A folding mast stands on a foot made of two 6 mm side plates, 88 mm apart inside. Front and back need closing panels that stiffen the foot and take its end stops. Two a robot, 40 a year; one drawing for both would please me.

Coordinates: (distance along the mast from its pivot, distance out from the pivot).

- The side plates have 4.5 mm holes at (62, 82) and (96, 82) for the front, and at (41, 54) and (75, 54) for the back.
- Front face at 98 out. Its lower end, at 0 along, lands on two 15 mm rubber buffers, 38 mm each side of centre and 92 out.
- Back face at 38 out. It lies on two 10 mm rubber stops at 125 along, 30 mm each side of centre.
- A gear of 46.3 mm radius turns on the pivot. An end block begins at 138 along.

In a blow the buffers take about 550 N together; the rubber stops take 220 N. The foot stands in the rain.

Both panels are drawn as one part, because the hole pairs are 34 mm apart in both places and 16 mm behind the face. Used at the back, the channel is turned end for end.

It is cut from 4 mm sheet and bent to a channel 88 mm wide, with 24 mm flanges that fit between the side plates. The flanges are tapped M4, at 62 and 96 mm from one end. 4 mm of thread is one diameter, so no nuts are needed inside the foot.

The length is 108 mm. At the front it starts at the pivot's height, where its end meets the buffers. It ends 30 mm short of the end block there, so the front is not wholly closed: rain can enter by that gap. To close it, the front panel must be made 137 mm long, with its holes still at 62 and 96 mm from the lower end; the back one must stay at 108 mm to clear the gear. One drawing can give both lengths. At the back it runs from 29 to 137 mm along; its lower edge then passes 1.5 mm outside the gear, and the stops at 125 still meet the face.

At the back each stop presses with 110 N, 12 mm from the flange's middle. That is 1.3 N m, small for 4 mm sheet. At the front the buffers push along the sheet, where it is stiff. 5052 resists rain without a coating.

CAD program (build123d, mm):

```python
"""Foot skin. A channel along z, with its face on y = 0 and its flanges toward +y."""

from build123d import *

FOOT_W = 100
FOOT_T = 6
SKIN_L, SKIN_T, SKIN_FLANGE, SKIN_SCREWS, SKIN_INSET = 108, 4, 24, (62, 96), 16
FOOT_IN = FOOT_W / 2 - FOOT_T
DOWN = (Align.CENTER, Align.CENTER, Align.MAX)


def at(origin, z_dir=(0, 0, 1), x_dir=None):
    return Plane(origin=origin, z_dir=z_dir, x_dir=x_dir).location


def across(side, x, y, z):
    """On the left (-1) or right (1) side, with z pointing outward and x away from the viewer."""
    return at((side * x, y, z), (side, 0, 0), (0, 1, 0))


def bored(d, depth):
    Cylinder(d / 2, depth, align=DOWN, mode=Mode.SUBTRACT)


def folded(plane, t, *corners):
    """The section of a sheet that is bent, with an inner radius of t, at these corners of its middle line."""
    with BuildSketch(plane) as section:
        with BuildLine():
            FilletPolyline(*corners, radius=1.5 * t)
        trace(line_width=t)
    return section.sketch


x = FOOT_IN - SKIN_T / 2
with BuildPart() as skin:
    extrude(folded(Plane.XY, SKIN_T, (-x, SKIN_FLANGE), (-x, SKIN_T / 2), (x, SKIN_T / 2), (x, SKIN_FLANGE)), amount=SKIN_L, dir=(0, 0, 1))
    with Locations(*[across(1, FOOT_IN, SKIN_INSET, s) for s in SKIN_SCREWS]):
        bored(4, 2 * FOOT_IN)  # M4

result = skin.part
```
